Hot air collects under the roof of an outdoor resistor cabinet. This part closes the gap between cover and roof, front and rear, while letting that air out.

Measured from the midpoint between its two fixing points, on the outer face of the corner flanges:
- M6 threaded holes at x ±419 mm, behind the flanges.
- The opening between the flanges spans x ±381.
- Roof sheet 22.6 mm above. The roof's lip ends 0.7 mm below the datum and 31.5 mm out.
- The cover's top edge is 18.2 mm below; its louvre hoods stand 8.5 mm out.

It must:
- give at least 0.015 m² of outlet;
- stop a 12.5 mm probe, and rain at up to 60° from the vertical;
- throw water clear of the cover's hoods;
- stand outlet air estimated at 195 °C, still to be tested.

600 are needed a year.

Rain decides where the openings may lie. From the lip's edge, rain at 60° reaches the screen's face 30/tan 60°, or 17 mm, lower, which is about 18 mm below the datum. The slots end 9 mm below it, so they stay in the lip's shadow.

There are 50 slots of 12 x 28 mm at 15 mm pitch, 0.0168 m² in all. Their 12 mm width stops the probe. They span ±373.5 mm, inside the flanges, which would otherwise cover the outer ones. The plain ends beyond them lie on the flanges, take the two screws and give the punch press something to clamp.

The lower edge is folded outward as a drip, 15 mm from the flange face. Water therefore falls 6.5 mm beyond the louvre hoods.

The part is 1.52 mm galvanised sheet, turret-punched and folded once. It carries only itself. Zinc is near its lasting limit of about 200 °C here, so the heat run should include this strip.

The model, in build123d:

```python
"""Eave screen. Its lower edge stands out over the cover as a drip.

The origin is on the flanges' outer face, 2.3 mm above the midpoint between the fixing points; y runs up and z outward.
"""

from math import radians, tan
from build123d import *

HEAVY = 2.28
LIGHT = 1.52
BEND_R = 2.5
CLEAR = {3: 3.2, 6: 7, 10: 11, 12: 13.5}  # hole for each bolt size
WIDTH, DEPTH, HEIGHT, FLANGE = 914, 850, 820, 76
EDGE = FLANGE / 2
CORNER_X = WIDTH / 2 - EDGE
ROOF_W = 914
FALL = 1
RISE = tan(radians(FALL))
RIDGE_Z = HEIGHT + RISE * ROOF_W / 2
WALL_H = RIDGE_Z - HEAVY
BRACKET_T = 4.76
BRACKET_TAP = 18
COVER_L = 876
EAVE_H, EAVE_DRIP, EAVE_Z = 39, 15, 798
EAVE_SCREW_Z = WALL_H - RISE * (DEPTH / 2 - HEAVY - BRACKET_T / 2) - HEAVY - BRACKET_T / 2 - BRACKET_TAP
EAVE_VENT, EAVE_VENT_PITCH, EAVE_VENTS, EAVE_VENT_Z = (12, 28), 15, 50, 800.5
EAR_W = 20
CUT = Mode.SUBTRACT


def strip(line, width=EAR_W, t=LIGHT, radius=BEND_R):
    """A bent strip whose middle runs through these (y, z)."""
    with BuildPart() as p:
        with BuildSketch(Plane.YZ):
            with BuildLine():
                FilletPolyline(*line, radius=radius + t / 2)
            trace(line_width=t)
        extrude(amount=width / 2, both=True)
    return p.part


bottom = (LIGHT - EAVE_H) / 2
with BuildPart() as p:
    add(strip([(EAVE_H / 2, LIGHT / 2), (bottom, LIGHT / 2), (bottom, EAVE_DRIP)], COVER_L))
    with BuildSketch():
        with Locations((0, EAVE_VENT_Z - EAVE_Z)), GridLocations(EAVE_VENT_PITCH, 0, EAVE_VENTS, 1):
            Rectangle(*EAVE_VENT)
        with Locations((0, EAVE_SCREW_Z - EAVE_Z)), GridLocations(2 * CORNER_X, 0, 2, 1):
            Circle(CLEAR[6] / 2)
    extrude(amount=LIGHT, mode=CUT)

result = p.part
```
